On a roller conveyor, flat guide shoes push parts back to the middle. Each shoe is a 6 mm stainless plate with two slots, 6 mm wide and 18 mm apart in a row across the line. The slots let it be set 3 mm either way in that direction.

Under each shoe stands a finger of a laser-cut steel bar, 6 mm thick along the line and 28 mm wide across it. Its height will be cut to suit your part. The finger is too thin to hold the shoe's screws, so design what joins the two. The shoe's underside must be flat and firmly held against a sideways push of 150 N from a 50 kg part. The shoe comes off for replacement; your part stays. 48 a year.

A short length of flat bar does this job: S235, sawn to 36 mm, 16 mm wide and 10 mm thick, and welded on top of the finger. It overhangs the 28 mm finger by 4 mm at each end and the 6 mm thickness by 5 mm on each side, which leaves room for the welds.

Two M5 threads go right through, 18 mm apart to match the slots. In the finger itself an M5 thread would leave only 0.5 mm of wall; here it has 5.5 mm. An M5 x 14 screw passes the 6 mm shoe and holds in 8 mm of thread, 1.6 times its diameter, so the shoe can be reset many times.

The threads are tapped before welding, because the finger then shuts the holes from below, and are cleaned with a tap afterwards. Use no longer screw: one of 16 mm could stand on the finger and leave the shoe loose. The 16 mm width gives the shoe a flat seat on both sides of the slots.

The part in CadQuery (millimetres):

```python
"""Shoe pad."""

import cadquery as cq

SHOE_PAD = (8, 18, 10)
SHOE_SCREWS = (-9, 9)


def make_shoe_pad():
    """Origin on its top, y across the line; it is welded on the finger."""
    wide, long, thick = SHOE_PAD
    return (
        cq.Workplane("XY")
        .rect(2 * wide, 2 * long)
        .extrude(-thick)
        .faces(">Z")
        .workplane(origin=(0, 0, 0))
        .pushPoints([(0, y) for y in SHOE_SCREWS])
        .hole(5)
    )


result = make_shoe_pad()
```
